- **Job:** on a caulk gun's handle, anchor the lever that stops the push rod from running back, and give the drive plate its upper rest stop.
- **Datum:** the point where the 6 mm rod crosses the outside of the handle's back; x square to the back and rearward, y up along it.
- **Handle:** its back is 1.5 mm thick, flat for 16 mm across on the inside, with its top edge at y = 20.7. The tab is fixed to it.
- **Lever:** its neck is 15 mm wide and 2.5 mm thick, leaning 8.5° to the back. Its rear face must be held at (16.2, 22.5), with 1 to 1.5 mm of free float forward.
- **Drive plate:** must rest against a point at (-10.8, 9.5), above the rod, under a spring force of about 23 N.
- **Load:** 380 N rearward from the lever.
- **Shop display:** the gun hangs here from a 5 mm wire hook.
- **Conditions:** rain and damp. 500,000 a year.

One folded strip can do all three jobs: a leg lapped on the inside of the back, a ledge running rearward over its top, and a foot running forward to the drive plate. The lever's pull presses the top of the leg against the back.

The leg is 14 mm wide, to lie flat between the handle's bends. Where it passes the back's top edge, the pull bends it: 380 × 2.55 / (14 × 1.5² / 6) = 185 MPa. That is too close to yield for soft drawing steel, so I use 1.5 mm S355, made in a progressive die and powder coated. The inner bends are 2.25 mm.

The slot is 15.6 × 4 mm. The leaning neck fills 2.75 mm of its length, which leaves about 1.2 mm of float. The ledge is 21 mm wide and 25 mm long with a rounded end, and has a 12 × 5.5 mm hole for the hook.

CAD program (CadQuery, mm):

```python
"""Lever tab."""

from math import cos, radians, sin, tan
import cadquery as cq

GRIP_T = 1.5
BACK_X = 39.3
RAKE = 6.5
PIVOT = (24, -35)
DRIVE_ARM = 12
DRIVE_LEAN = 30
DRIVE_PIN_D = 5
LEVER_X = 58
LEVER_COCK = 15
LEVER_T = 2.5
NECK_W = 15
TAB_T, TAB_BEND = 1.5, 2.25
LEDGE_Y, LEDGE_L, LEDGE_W, LEDGE_R = 22.5, 25, 21, 10
HANG_X, HANG_L, HANG_W = 7, 5.5, 12
SLOT_L, SLOT_W = 4, NECK_W + 0.6  # the front end frees the lever, the rear end holds it; the float between sheds pressure
LEG_W, FOOT_Y = 14, 8  # the foot squares the drive plate at rest
BACK = cq.Location((BACK_X, 0, 0), (0, 0, 1), RAKE)
LEVER = cq.Location((LEVER_X, 0, 0), (0, 0, 1), LEVER_COCK)
PLATE_BACK = PIVOT[0] + DRIVE_ARM * sin(radians(DRIVE_LEAN)) - DRIVE_PIN_D / 2
FOOT_X = (PLATE_BACK - BACK_X + (FOOT_Y + TAB_T) * sin(radians(RAKE))) / cos(radians(RAKE))
LEVER_REAR = (BACK.inverse * LEVER * cq.Location((LEVER_T / 2, 0, 0))).toTuple()[0]
SLOT_END = LEVER_REAR[0] - (LEDGE_Y - LEVER_REAR[1]) * tan(radians(LEVER_COCK - RAKE))


def mirrored(half):
    return half + [(x, -y) for x, y in reversed(half)]


LEDGE_HALF = [(1.5, LEG_W / 2), (3, LEDGE_W / 2), (LEDGE_L, LEDGE_W / 2)]

leg, foot, ledge, outer = -GRIP_T - TAB_T, FOOT_Y + TAB_T, LEDGE_Y + TAB_T, TAB_BEND + TAB_T
underside = [(FOOT_X, FOOT_Y), (-GRIP_T, FOOT_Y), (-GRIP_T, LEDGE_Y), (LEDGE_L, LEDGE_Y)]
topside = [(LEDGE_L, ledge), (leg, ledge), (leg, foot), (FOOT_X, foot)]
bends = [
    (-GRIP_T, FOOT_Y, outer),
    (-GRIP_T, LEDGE_Y, TAB_BEND),
    (leg, ledge, outer),
    (leg, foot, TAB_BEND),
]

# bent strip, seen from the side
tab = cq.Workplane("XY").polyline(underside + topside).close().extrude(LEDGE_W, both=True)
for x, y, radius in bends:
    tab = tab.edges("|Z").edges(cq.selectors.NearestToPointSelector((x, y, 0))).fillet(radius)

# outline, seen from above
plan = (
    cq.Workplane("XZ")
    .polyline(mirrored([(FOOT_X, LEG_W / 2), *LEDGE_HALF]))
    .close()
    .extrude(-2 * ledge)
    .edges("|Y").edges(">>X[-2]").fillet(1.5)
    .edges("|Y").edges(">X").fillet(LEDGE_R)
    .edges("|Y").edges("<X").fillet(1)
)

# lever slot and hanging slot
lever_slot = (
    cq.Workplane("XZ")
    .moveTo(SLOT_END - SLOT_L / 2, 0)
    .rect(SLOT_L, SLOT_W)
    .extrude(-2 * ledge)
    .edges("|Y").fillet(0.3)
)
hang_slot = cq.Workplane("XZ").moveTo(HANG_X, 0).slot2D(HANG_W, HANG_L, 90).extrude(-2 * ledge)

result = tab.intersect(plan).cut(lever_slot).cut(hang_slot)
```
